The user takes this cover off by hand to reach the flow cell of a laboratory detector. Datum: x back from the seam where the cover meets the housing, y left from the middle, z up from the unit's underside.

At the seam it meets side panels with outer faces at y = ±172.5 and inner edges at y = ±157.6, a base rim at z = 16 and a top edge at z = 125. These edges must locate it, and it comes off straight forward. A window shows the cell; it spans z = 39 to 95 and runs from y = -63 round the left edge to the seam.

The right release tab is carried on a surface at x = -8.5, over 40 mm of height centred on z = 70.35. A hand squeezes it with 13 N, 18.5 mm behind that surface. The left tab sits on the window. A reflex light barrier at x = 68, y = -110, z = 100 looks forward, with a range of 100 mm, and must see the cover, or the lamp goes out. Solvent drips are possible. Quantity: 1,500 a year.

Four edges locate the cover, so it has four tongues, one in each corner where base or top meets a side panel. They are 12 mm wide and 5.5 mm long, with 0.2 mm to the panel, and taper by 8 degrees so that they find their way in.

The cover is a shallow box, injection moulded in flame-retardant PC-ABS with even 2.5 mm walls; what solvent drips do to it is to be tested. Its front lies at x = -11, which puts the inner face at x = -8.5, where the tab is welded. Squeezing the tab bends the wall there with 13 x 18.5 = 240 N mm; over 40 mm of height that is about 6 N/mm².

The window opening runs out through the left flank to the seam, so the window can turn the corner. Its edges lean 3 degrees, because core and cavity shut on each other there. Right of y = -63 the front stays closed, so the light barrier sees a plain wall 76.5 mm away, within its range.

The model, in OpenSCAD:

```openscad
// Detector front cover.

$fn = 96;

HEIGHT = 140;
WALL = 2.5;
DRAFT = 1;
COVE = WALL / 2;  // radius of inside corners
SHUT_OFF = 3;     // draft where core and cavity shut on each other
FACE = -11;
SIDE_Y = 172.5;
LIP_Y = 157.6;
BASE_H = 16;
TOP_H = 15;
PLAY = 0.3;
TONGUE_W = 12;
TONGUE_H = 5.5;
TONGUE_DRAFT = 8;
EDGE_R = 1.3;     // outer edges of the front
WINDOW = [[-63, 180], [39, 95]];  // y, z
eps = 0.01;

// The heights between which sides and front cover lie.
low = BASE_H;
high = HEIGHT - TOP_H - PLAY;
waist = (low + high) / 2;

// Draws in y and z, and extrudes along x.
module at_x(x) {
    rotate([90, 0, 90]) translate([0, 0, x]) children();
}

// A rectangular block whose walls lean inward by taper.
module pad(size, depth, taper) {
    linear_extrude(height = depth, scale = [for (s = size) 1 - 2 * depth * tan(taper) / s])
        square(size, center = true);
}

module ball(r) {
    rotate_extrude()
        polygon([for (i = [-24:24]) r * [cos(i * 3.75), sin(i * 3.75)]]);
}

// Distance from the middle to the centre of a rounding, at a depth below the seam.
function round_at(half, depth, r) = half - depth * tan(DRAFT) - r / cos(DRAFT);

// Section through the cover, with the front edges rounded.
module section(half) {
    depth = -FACE - EDGE_R;
    c = round_at(half, depth, EDGE_R);
    hull() {
        polygon([[-half, 0], [half, 0], [c, -depth], [-c, -depth]]);
        for (s = [-1, 1]) translate([s * c, -depth]) circle(EDGE_R);
    }
}

module cover_form() {
    half = [SIDE_Y, (high - low) / 2];
    at_x(0) translate([0, waist, 0]) intersection() {
        rotate([90, 0, 0])
            linear_extrude(height = 2 * half[1] + 2, center = true) section(half[0]);
        rotate([90, 0, 90])
            linear_extrude(height = 2 * half[0] + 2, center = true) section(half[1]);
    }
}

// The inside, open at the seam.
module cover_hollow() {
    half = [SIDE_Y - WALL, (high - low) / 2 - WALL];
    at_x(0) translate([0, waist, 0]) hull()
        for (depth = [-COVE, -FACE - WALL - COVE], sy = [-1, 1], sz = [-1, 1])
            translate([sy * round_at(half[0], depth, COVE), sz * round_at(half[1], depth, COVE), -depth])
                ball(COVE);
}

module cover_openings() {
    y = WINDOW[0];
    z = WINDOW[1];
    lean = 2 * eps * tan(SHUT_OFF);
    at_x(FACE - eps) translate([(y[0] + y[1]) / 2, (z[0] + z[1]) / 2, 0])
        pad([y[1] - y[0] - lean, z[1] - z[0] - lean], -FACE + 2 * eps, -SHUT_OFF);
}

// A tapered tongue with a root that sinks into the wall.
module tongue() {
    hull() {
        pad([TONGUE_W, WALL], TONGUE_H, TONGUE_DRAFT);
        mirror([0, 0, 1]) pad([TONGUE_W, WALL], 1, TONGUE_DRAFT);
    }
}

difference() {
    cover_form();
    cover_hollow();
    cover_openings();
}

// between base, top and sides
for (s = [-1, 1], z = [high - WALL / 2, low + WALL / 2])
    at_x(0) translate([s * (LIP_Y - 0.2 - TONGUE_W / 2), z, 0]) tongue();
```
